Each end of a servo motor's magnet rotor needs a plate that takes small balancing weights, 4 mm across, and supports the end of a glass band wound at 74 mm diameter. It grips a 35.04 mm steel shaft (35 r6, so 35.034 to 35.050 mm) by itself, from cold up to 140 C and 3500 rpm, and lies against the rotor sheets and within 0.1 mm of the magnets' ends, which stand between 64 and 74 mm diameter, so it must not short their field; 6,000 are needed a year.

Ordinary steel beside the magnets' ends would draw their flux across, so the plate is of stainless steel 304. It is laser-cut from 4 mm sheet, then bored and chamfered on both sides so that either face can lead onto the shaft.

Stainless grows more than the shaft. From 20 to 140 C the fit loses about 35 x 120 x 5e-6 = 0.02 mm. The bore is therefore 34.96 mm H7, nominally 0.08 mm tight. Over both tolerances the fit is 0.049 to 0.090 mm tight, so the loosest pair keeps only about 0.03 mm at 140 C. Heated to 230 C it opens by about 0.12 mm and drops over the seat.

The fit strains the bore by up to 0.09 / 35 = 0.26%, past the steel's elastic limit, so it yields slightly. A push-off test must confirm the grip when hot.

The rim is 74 mm, level with the magnets, so the band runs straight across. Twelve 4 mm holes on a 60 mm circle give a place for a weight every 30 degrees.

CAD program (OpenSCAD, mm):

```openscad
// Balancing plate.

$fn = 192;

LEAD_IN = 0.5;
MAGNET_T = 5;
ROTOR_D = 64;
MAGNET_D = ROTOR_D + 2 * MAGNET_T;
BALANCE_T = 4;
WEIGHT_D = 4;
WEIGHT_PCD = 60;
WEIGHTS = 12;
BALANCE_BORE = 34.96;  // H7; tighter than the sheets, as the stainless plates grow more than the warm shaft

eps = 0.01;

bore = BALANCE_BORE / 2;
rim = MAGNET_D / 2;
c = LEAD_IN;

module weight_holes() {
    for (k = [0 : WEIGHTS - 1])
        rotate([0, 0, k * 360 / WEIGHTS])
            translate([WEIGHT_PCD / 2, 0, -eps])
                cylinder(d = WEIGHT_D, h = BALANCE_T + 2 * eps);
}

module plate() {
    difference() {
        rotate_extrude()
            polygon([
                [bore + c, 0],
                [rim, 0],
                [rim, BALANCE_T],
                [bore + c, BALANCE_T],
                [bore, BALANCE_T - c],
                [bore, c]
            ]);
        weight_holes();  // take the balancing weights
    }
}

plate();
```
